Base plate of a robotic camera. It carries the whole camera and presents the connectors. Datum: pan axis, z up from the table, rear toward -y.
- Pan drive: four legs, 6.2 mm across, M3 threads, at radius 45.5 and 30, 150, 210 and 330°; ends at z 13.
- Circuit board: z 11.2 to 12.8; M3 holes at (±54, -24), (3.5, -32), (±42, 52). It slides 3.5 mm rearward into place, with slots 11.2 wide round the posts under the drive's legs and 10.2 wide round the cap of the mounting thread.
- On the board: jacks 13.6 high, fronts at y -52.4, 16 wide at x ±53 and 30.6 wide at x 23.1; round switch, 9 across, at x -33.2, z 17.8; switch bank 21.9 x 7.6 at x -10.4.
- Dome: inner radius 87 at z 4.5; screw bosses at radius 81 and 45, 135, 205 and 335°, ending at z 7.5; rear opening 135 wide, to z 30.
- Platter, the cover that turns above the drive: three screws at radius 43, heads down and 4 across. Each in turn is reached from below at 50°, through base plate and board.
- Below: central 1/4-20 screw entering 4.5 mm; four feet, 12 x 3.5.
- Load: 100 N down, or 2.2 kg hanging.
- 4,000 a year.

Floor, posts and a rear wall full of openings in one piece suit a die casting. I choose zinc, which fills thin walls well and puts weight low: the 3.3 mm floor alone is about 0.4 kg. A slide forms the 2 mm rear panel, whose jack openings leave 0.3 mm all round.

Ribs 2.4 mm thick run from the central boss to the four drive posts and on to the rim, so a hanging camera pulls on ribs and not on bare floor. Each drive post has a pocket 1 mm deep that locates a leg, with a screw from below through 2.5 mm of metal.

The mounting thread is tapped in a cored blind hole 10.5 mm deep, with 6 mm of full thread for the 4.5 mm screw. A closed cap above it keeps any screw off the board. Five tapped posts end at z 11.2 under the board. The feet sit in recesses and stand 1.2 mm proud.

The model, in CadQuery:

```python
"""Tray."""

import math
import cadquery as cq

PITCH = {2: 0.4, 2.2: 0.98, 3: 0.5}
CLEAR = {2: 2.2, 2.2: 2.5, 2.9: 3.3, 3: 3.4}  # clearance holes
SHELL_WELL = 6.2
FOOT_D, FOOT_H = 12, 3.5
LEAD = 0.3  # lead-in chamfer
BASE_R, RIM_Z = 89.5, 4.5
CREASE_R, CREASE_Z, SKIRT_ARC = 67.3, 49, 72
RING_R, RING_Z, SHOULDER_ARC = 56, 54.1, 45
OPENING_R = 50.5
OPENING_Z = 54.5
DOME_WALL = 2.5
CUTOUT_X, HOOD_Z, CUTOUT_CORNER, CUTOUT_LEAN = 67.6, 30, 3.5, 2.5
DOME_SCREW_R, DOME_SCREW_AT = 81, (45, 135, 205, 335)
FLOOR_Z, FLOOR_TOP, FLOOR_R, LEDGE_R, TRAY_RIM_Z, TRAY_GAP, TRAY_RIB = 1.2, 4.5, 84, 88, 7.5, 0.3, 2.4
ROOT_LEG, ROOT_R = 0.8, 1  # the blend of ribs and posts into the floor
PANEL_Y, PANEL_T, CHEEK_T, CHEEK_SUNK = -52, 2, 1.8, 0.7
CANOPY_Z, RETURN_X, RETURN_Y = 29, 63.4, -44
TRIPOD_D, TRIPOD_PITCH, TRIPOD_CORE, TRIPOD_THREAD, TRIPOD_HOLE = 6.35, 1.27, 5.1, 6, 10.5  # 1/4-20 UNC, ISO 1222; the length of its full thread
TRIPOD_TAPPED = TRIPOD_THREAD + 2 * TRIPOD_PITCH  # with the tap's lead
TRIPOD_BOSS, TRIPOD_Z, TRIPOD_CAP, TRIPOD_CAP_Z = 13, 10.5, 9, 13  # it is blind, and its cap stands in a slot of the main board
FEET = [(55, 42), (-55, 42), (-55, -38), (55, -38)]
POSTS, POST_D, POST_THREAD = [(54, -24), (-54, -24), (3.5, -32), (42, 52), (-42, 52)], 6, 5.2  # under the main board
REST, REST_D = (-25, -45), 4  # a post between the switches
DRIVER_AT, DRIVER_D = 50, 5  # a way through tray and board to each platter screw in turn
PAN_POST_D, PAN_POST_Z, PAN_SCREW_Z = 10, 14, 10.5
BOARD_Z = 11.2
BOARD_T = 1.6
BOARD_TOP = BOARD_Z + BOARD_T
JACK_X = 53
TWIN_X = 23.1
DIAL_X = -33.2
BANK_X = -10.4
JACK_W = 16
JACK_H = 13.6
TWIN_W = 30.6
JACK_PLAY = 0.3
DIAL_BODY = 10
DIAL_HOLE = 10
BANK_WINDOW = (23, 8.7)
LEG_R = 45.5
LEG_AT = (30, 150, 210, 330)
LEG_D = 6.2
LEG_Z = 13
PLATTER_SCREW_R = 43


def tan(degrees):
    return math.tan(math.radians(degrees))


def polar(r, degrees):
    return (r * math.cos(math.radians(degrees)), r * math.sin(math.radians(degrees)))


def outline(corners, plane="XY"):
    """A closed wire. A third number makes the side that arrives there an arc of that radius, bulging left."""
    sketch = cq.Workplane(plane).moveTo(*corners[0][:2])
    for corner in corners[1:]:
        if len(corner) == 3:
            sketch = sketch.radiusArc(corner[:2], corner[2])
        else:
            sketch = sketch.lineTo(*corner)
    return sketch.close()


def turned(corners):
    """A body of revolution from its (radius, height) profile."""
    return outline(corners, "XZ").revolve(360, (0, 0, 0), (0, 1, 0))


def placed(body, points):
    """A copy of the body at each point."""
    return cq.Workplane("XY").pushPoints(points).eachpoint(lambda loc: body.val().moved(loc))


def peg(d, start, end, draft=1.0):
    """A boss or core pin, d across at its tip (end), that widens toward its root (start)."""
    return turned([(0, start), (d / 2 + abs(end - start) * tan(draft), start), (d / 2, end), (0, end)])


def rod(d, start, end):
    return peg(d, start, end, 0)


def tapped_hole(d, mouth, depth):
    """A blind thread from the height mouth (a negative depth runs down), with its drilled hole and point."""
    core, way = (d - PITCH[d]) / 2, math.copysign(1, depth)
    drilled = mouth + depth + way * 3 * PITCH[d]
    return turned([(0, mouth), (d / 2, mouth), (d / 2, mouth + depth), (core, mouth + depth), (core, drilled), (0, drilled + way * core * tan(20))])


def skirt_r(z, inset=0.0):
    """Radius of the dome's skirt at a height."""
    dr, dz = CREASE_R - BASE_R, CREASE_Z - RIM_Z
    back = math.sqrt(SKIRT_ARC**2 / (dr**2 + dz**2) - 0.25)
    centre_r, centre_z = BASE_R + dr / 2 - dz * back, RIM_Z + dz / 2 + dr * back
    return centre_r + math.sqrt((SKIRT_ARC - inset) ** 2 - (z - centre_z) ** 2)


def dome_body(inset=0.0, bottom=RIM_Z):
    crease_z = CREASE_Z - 0.85 * inset
    return turned([(0, bottom), (skirt_r(bottom, inset), bottom), (skirt_r(crease_z, inset), crease_z, inset - SKIRT_ARC),
                   (RING_R - 0.2 * inset, RING_Z - inset, inset - SHOULDER_ARC), (OPENING_R - 2, OPENING_Z - inset + 0.15),
                   (0, OPENING_Z - inset + 0.15)]).rotate((0, 0, 0), (0, 0, 1), -90)


def porch_outline(inset, top, corner=CUTOUT_CORNER):
    """The rear cut-out seen from behind, or a smaller outline inside it."""
    half = lambda z: CUTOUT_X - inset - (z - RIM_Z) * tan(CUTOUT_LEAN)
    return (
        cq.Sketch()
        .polygon([(-half(-5), -5), (half(-5), -5), (half(top), top), (-half(top), top), (-half(-5), -5)])
        .vertices(">Y")
        .fillet(corner)
    )


def mirrored(half):
    """The whole of a section from its right half, which starts and ends on the middle line."""
    left = [(-a[0], a[1], *b[2:]) for a, b in zip(half[-2:0:-1], half[:1:-1])]
    return [*half[1:-1], *left]


def porch_recess(end=-BASE_R):
    """The room between the cheeks and under the canopy, which widens to the rear."""
    grow = (PANEL_Y - end) * tan(1)
    front = porch_outline(TRAY_GAP + CHEEK_T, CANOPY_Z, 2)
    rear = porch_outline(TRAY_GAP + CHEEK_T - grow, CANOPY_Z + grow, 2 + grow)
    return (
        cq.Workplane("XZ", origin=(0, PANEL_Y, 0))
        .placeSketch(front, rear.moved(cq.Location(cq.Vector(0, 0, PANEL_Y - end))))
        .loft(ruled=True)
    )


def panel_openings():
    jack = lambda x, wide: (x, BOARD_TOP + JACK_H / 2, wide + 2 * JACK_PLAY, JACK_H + 2 * JACK_PLAY)
    bank = (BANK_X, BOARD_TOP - JACK_PLAY + BANK_WINDOW[1] / 2, *BANK_WINDOW)
    openings = cq.Workplane("XZ", origin=(0, PANEL_Y - 1, 0))
    for x, z, wide, high in (jack(-JACK_X, JACK_W), jack(TWIN_X, TWIN_W), jack(JACK_X, JACK_W), bank):
        openings = openings.moveTo(x, z).rect(wide, high)
    openings = openings.moveTo(DIAL_X, BOARD_TOP + DIAL_BODY / 2).circle(DIAL_HOLE / 2)
    return openings.extrude(-(PANEL_T + 2))


def flank(half, top, draft):
    """The side of a rib or post on the tray's floor, from inside the floor through its blend to its top."""
    root = half + (top - FLOOR_TOP - ROOT_LEG) * tan(draft)
    return [(root + ROOT_LEG, FLOOR_TOP - 1), (root + ROOT_LEG, FLOOR_TOP), (root, FLOOR_TOP + ROOT_LEG, ROOT_R), (half, top)]


def post(d, top, draft):
    return turned([(0, FLOOR_TOP - 1), *flank(d / 2, top, draft), (0, top)])


def rib_section(t, top, middle=0.0):
    half = [(0, FLOOR_TOP - 1), *flank(t / 2, top, 2), (0, top)]
    return [(middle + x, *rest) for x, *rest in mirrored(half)]


def tray_room():
    """What the upper die forms inside the rim and the rear wall."""
    inner = skirt_r(RIM_Z, DOME_WALL + TRAY_GAP) - TRAY_RIB - 0.6
    top = HOOD_Z + 3
    room = turned([(0, FLOOR_TOP), (inner - ROOT_LEG, FLOOR_TOP), (inner, FLOOR_TOP + ROOT_LEG, -ROOT_R), (inner + 0.3, TRAY_RIM_Z),
                   (BASE_R + 3, TRAY_RIM_Z), (BASE_R + 3, top), (0, top)])
    lean = (top - FLOOR_TOP) * tan(0.6)
    walls = lambda less: cq.Sketch().polygon([
        (-RETURN_X - less, PANEL_Y + PANEL_T - less), (RETURN_X + less, PANEL_Y + PANEL_T - less), (RETURN_X + less, RETURN_Y - less),
        (100, RETURN_Y - less), (100, 100), (-100, 100), (-100, RETURN_Y - less), (-RETURN_X - less, RETURN_Y - less),
        (-RETURN_X - less, PANEL_Y + PANEL_T - less)])
    within = (
        cq.Workplane("XY", origin=(0, 0, FLOOR_TOP - 1))
        .placeSketch(walls(0), walls(lean).moved(cq.Location(cq.Vector(0, 0, top - FLOOR_TOP + 2))))
        .loft(ruled=True)
    )
    return room.intersect(within)


def tray_casting():
    rim = skirt_r(RIM_Z, DOME_WALL + TRAY_GAP)
    bevel = (LEDGE_R - FLOOR_R) / (RIM_Z - 0.6 - FLOOR_Z)
    behind = cq.Workplane("XZ", origin=(0, RETURN_Y + 1, 0))
    # panel and canopy, inside the dome
    porch = (
        behind.placeSketch(porch_outline(TRAY_GAP, CANOPY_Z + PANEL_T))
        .extrude(50)
        .intersect(dome_body(DOME_WALL + TRAY_GAP, FLOOR_TOP - 0.5))
    )
    # they line the cut-out and end in points
    cheeks = (
        behind.placeSketch(porch_outline(TRAY_GAP, CANOPY_Z - 0.1, CUTOUT_CORNER - 0.5))
        .extrude(50)
        .intersect(dome_body(CHEEK_SUNK, 0))
        .intersect(turned([(0, FLOOR_Z), (FLOOR_R, FLOOR_Z), (FLOOR_R + 6 * bevel, FLOOR_Z + 6), (FLOOR_R + 6 * bevel, HOOD_Z), (0, HOOD_Z)]))
    )
    tray = (
        turned([(0, FLOOR_Z), (FLOOR_R, FLOOR_Z), (LEDGE_R, RIM_Z - 0.6), (LEDGE_R, RIM_Z), (rim - 0.1, RIM_Z), (rim - 0.5, TRAY_RIM_Z), (0, TRAY_RIM_Z)])
        .union(porch)
        .union(cheeks)
        .cut(tray_room())
        .cut(porch_recess())
        .cut(panel_openings())
    )
    # ribs from the mounting thread to the pan posts and the rim
    rib = outline(rib_section(TRAY_RIB, TRAY_RIM_Z - 0.4), "YZ").extrude(rim - 1.5)
    for angle in (*LEG_AT, 0, 90, 180):
        tray = tray.union(rib.rotate((0, 0, 0), (0, 0, 1), angle))
    tray = (
        tray.union(turned(rib_section(2, TRAY_RIM_Z - 0.8, LEG_R)))
        .union(post(TRIPOD_BOSS, TRIPOD_Z, 2))
        .union(peg(TRIPOD_CAP, TRIPOD_Z, TRIPOD_CAP_Z, 2))
    )
    tray = tray.union(placed(post(FOOT_D + 4, FOOT_H + 2.5, 3), FEET)).cut(placed(peg(FOOT_D + 1, FLOOR_Z - 1, FOOT_H, 3), FEET))
    tray = tray.union(placed(post(POST_D, BOARD_Z, 1.5), POSTS))
    driver = [polar(PLATTER_SCREW_R, DRIVER_AT)]
    tray = (
        tray.union(placed(post(DRIVER_D + 4.4, TRAY_RIM_Z, 2), driver))
        .cut(placed(peg(DRIVER_D, FLOOR_Z - 1, TRAY_RIM_Z + 1, 2), driver))
    )
    tray = tray.union(placed(post(REST_D, BOARD_Z, 1.5), [REST]))
    legs = [polar(LEG_R, angle) for angle in LEG_AT]  # their pockets locate the pan housing
    pocket = turned([(0, LEG_Z), (LEG_D / 2 + 0.15, LEG_Z), (LEG_D / 2 + 0.2, PAN_POST_Z - LEAD), (LEG_D / 2 + 0.2 + LEAD, PAN_POST_Z), (0, PAN_POST_Z)])
    tray = (
        tray.union(placed(post(PAN_POST_D, PAN_POST_Z, 1.5), legs))
        .cut(placed(peg(SHELL_WELL, FLOOR_Z - 1, PAN_SCREW_Z, 2), legs))
        .cut(placed(rod(CLEAR[3], PAN_SCREW_Z - 1, PAN_POST_Z), legs))
        .cut(placed(pocket, legs))
    )
    screws = [polar(DOME_SCREW_R, angle) for angle in DOME_SCREW_AT]
    tray = (
        tray.union(placed(post(SHELL_WELL + 3.2, TRAY_RIM_Z, 2), screws))
        .cut(placed(peg(SHELL_WELL, FLOOR_Z - 1, RIM_Z, 2), screws))
        .cut(placed(rod(CLEAR[2.9], RIM_Z - 1, TRAY_RIM_Z + 1), screws))
    )
    return tray.cut(peg(TRIPOD_CORE - 1, FLOOR_Z - 1, FLOOR_Z + TRIPOD_HOLE, 2))  # cored for the mounting thread


result = (
    tray_casting()
    # 1/4-20 UNC mounting thread
    .cut(rod(TRIPOD_CORE, FLOOR_Z, FLOOR_Z + TRIPOD_HOLE))
    .cut(rod(TRIPOD_D, FLOOR_Z, FLOOR_Z + TRIPOD_TAPPED))
    .cut(placed(tapped_hole(3, BOARD_Z, -POST_THREAD), POSTS))
)
```
